In a toy track drive this gear turns the motor's motion through a right angle and passes it to the next shaft. Datum: its axis, with z = 0 at the next wheel's inner face.

- Fixed steel pin, 2 mm, on the axis. Stops: a case boss at z -0.2 and a lid boss at z 12.0, which takes the outward thrust.
- Motor pinion: 10 teeth, module 0.5, 20°, +0.25 shift, 6.15 mm across. It lies radially at z 7.2, from 5.5 to 11.5 mm off the axis. Reduction 3:1.
- Next wheel: 35 teeth, module 0.5, -0.25 shift, 11.5 mm away, z 0 to 2.
- Lid room above z 9.1: 9.1 mm radius.
- Load: 7.8 N mm stalled. Speed: up to 4,000 rpm, both ways, greased once for life.
- 100,000 a year.

Two gears in one acetal moulding save a joint between them. Acetal runs well on a greased steel pin, here in a 2.15 mm bore.

The lower end is an 11-tooth pinion with +0.25 shift, which suits the 11.5 mm centres. At stall its teeth carry 7.8 / 2.75 = 2.8 N over 2 mm of face, or 2.8 / (2 × 0.5 × 0.3) = 9 MPa.

A hub of about 7.4 mm diameter passes the motor pinion's end with 1.7 mm to spare. It carries a 1.5 mm disc beyond the pinion, with 30 teeth facing back toward it between radii 7.4 and 8.6 mm. Their flanks change along that width, as the pinion's rolling radius does.

The tooth force pushes the gear outward. Its back stands at z 11.95, only 0.05 mm from the lid's boss, so the mesh stays deep. The gate's stub sits in a dimple in that back, 5.6 mm off the axis and clear of the boss.

The part in CadQuery (millimetres):

```python
"""Crown gear. Its pinion's end lies on z = 0."""

import math
import cadquery as cq

LEAD_IN = 0.3
DIMPLE_D = 2
DIMPLE_DEPTH = 0.3
MODULE, PRESSURE, SHIFT, BACKLASH = 0.5, 20, 0.25, 0.05
DEEPER = 0.1  # on the wheels' tips and the pinions' roots, so that a pair stays in contact across its bores' play
PIN_D = 2
RUNNING = 0.15
PIN_BORE = PIN_D + RUNNING


def polar(r, angle):
    return r * math.cos(math.radians(angle)), r * math.sin(math.radians(angle))


MOTOR_TEETH = 10
CROWN_TEETH = 30
PINION_TEETH = 11
SECOND_OUT = 42.9
DRIVE_MOTOR_OUT = 50.1
CROWN_R, CROWN_ROOT, CROWN_TIPS, CROWN_T = (7.4, 8.6), 3.25, (2.1, 2.25), 1.5  # root, and inner and outer tip, from the motor's axis
CROWN_TOP = DRIVE_MOTOR_OUT + CROWN_ROOT + CROWN_T
CROWN_GATE = (5.6, 0)


def turned(*profile):
    """A profile of (radius, z) revolved about Z."""
    return cq.Workplane("XZ").polyline(profile).close().revolve(360, (0, 0), (0, 1))


def bore(d, mouth, end, lead=LEAD_IN):
    """A gear's bore, without draft, with a lead-in at its mouth."""
    r, way = d / 2, math.copysign(1, end - mouth)
    return turned((0, mouth), (r + lead, mouth), (r, mouth + way * lead), (r, end), (0, end))


def dimple(at, face, way):
    """The hollow for a gate's stub; way is 1 if it goes up from the face."""
    floor = face + way * DIMPLE_DEPTH
    hollow = turned((0, face), (DIMPLE_D / 2, face), (DIMPLE_D / 2 - DIMPLE_DEPTH, floor), (0, floor))
    return hollow.translate((*at, 0))


def tooth_angle(r, teeth, shift):
    """Half the angle that an involute tooth takes at radius r, in radians."""
    pressure = math.radians(PRESSURE)
    there = math.acos(min(MODULE * teeth / 2 * math.cos(pressure) / r, 1))
    return (math.pi / 2 + 2 * shift * math.tan(pressure) - BACKLASH / MODULE) / teeth + math.tan(pressure) - pressure - math.tan(there) + there


def gear(teeth, shift):
    """An involute gear's outline, with a tooth on +X."""
    pitch = MODULE * teeth / 2
    root, tip = pitch + MODULE * (shift - 1.2) - DEEPER * (shift > 0), pitch + MODULE * (shift + 0.9) + DEEPER * (shift < 0)
    base = pitch * math.cos(math.radians(PRESSURE))
    start = base if base > root + 0.2 * MODULE else root
    middle = 0.6 * start + 0.4 * tip

    def point(r, side, tooth):
        return polar(r, 360 * tooth / teeth + side * math.degrees(tooth_angle(r, teeth, shift)))

    outline = cq.Workplane("XY").moveTo(*point(start, -1, 0))
    for k in range(teeth):
        outline = (
            outline.threePointArc(point(middle, -1, k), point(tip, -1, k))
            .lineTo(*point(tip, 1, k))
            .threePointArc(point(middle, 1, k), point(start, 1, k))
        )
        if start > root:
            outline = outline.lineTo(*point(root, 1, k)).lineTo(*point(root, -1, k + 1))
        if k < teeth - 1:
            outline = outline.lineTo(*point(start, -1, k + 1))
    return outline.close()


def crown_tooth(r, reach, root):
    """The section of a face-gear tooth at radius r: the rack that the motor's pinion rolls on there."""
    rolling = r * MOTOR_TEETH / CROWN_TEETH
    slope = math.tan(math.acos(MODULE * MOTOR_TEETH / 2 * math.cos(math.radians(PRESSURE)) / rolling))
    half = math.pi * r / CROWN_TEETH - rolling * tooth_angle(rolling, MOTOR_TEETH, SHIFT) - BACKLASH
    tip, foot = (half + (depth - rolling) * slope for depth in (reach, CROWN_ROOT))
    low = root - CROWN_ROOT + reach
    return cq.Wire.makePolygon([cq.Vector(r, -foot, root), cq.Vector(r, -tip, low), cq.Vector(r, tip, low), cq.Vector(r, foot, root)], close=True)


root, top, face = DRIVE_MOTOR_OUT + CROWN_ROOT - SECOND_OUT, CROWN_TOP - SECOND_OUT, 3.6
tooth = cq.Solid.makeLoft([crown_tooth(r, reach, root) for r, reach in zip(CROWN_R, CROWN_TIPS)], True)
teeth = cq.Workplane("XY").polarArray(0, 0, 360, CROWN_TEETH).eachpoint(lambda loc: tooth.moved(loc))

crown = (
    gear(PINION_TEETH, SHIFT)
    .extrude(face)
    .union(turned((0, face), (3.65, face), (3.75, root), (CROWN_R[1] + 0.15, root), (CROWN_R[1] + 0.15, top), (0, top)))
    .union(teeth)
    .cut(bore(PIN_BORE, 0, top))
    .cut(dimple(CROWN_GATE, top, -1))
)

result = crown
```
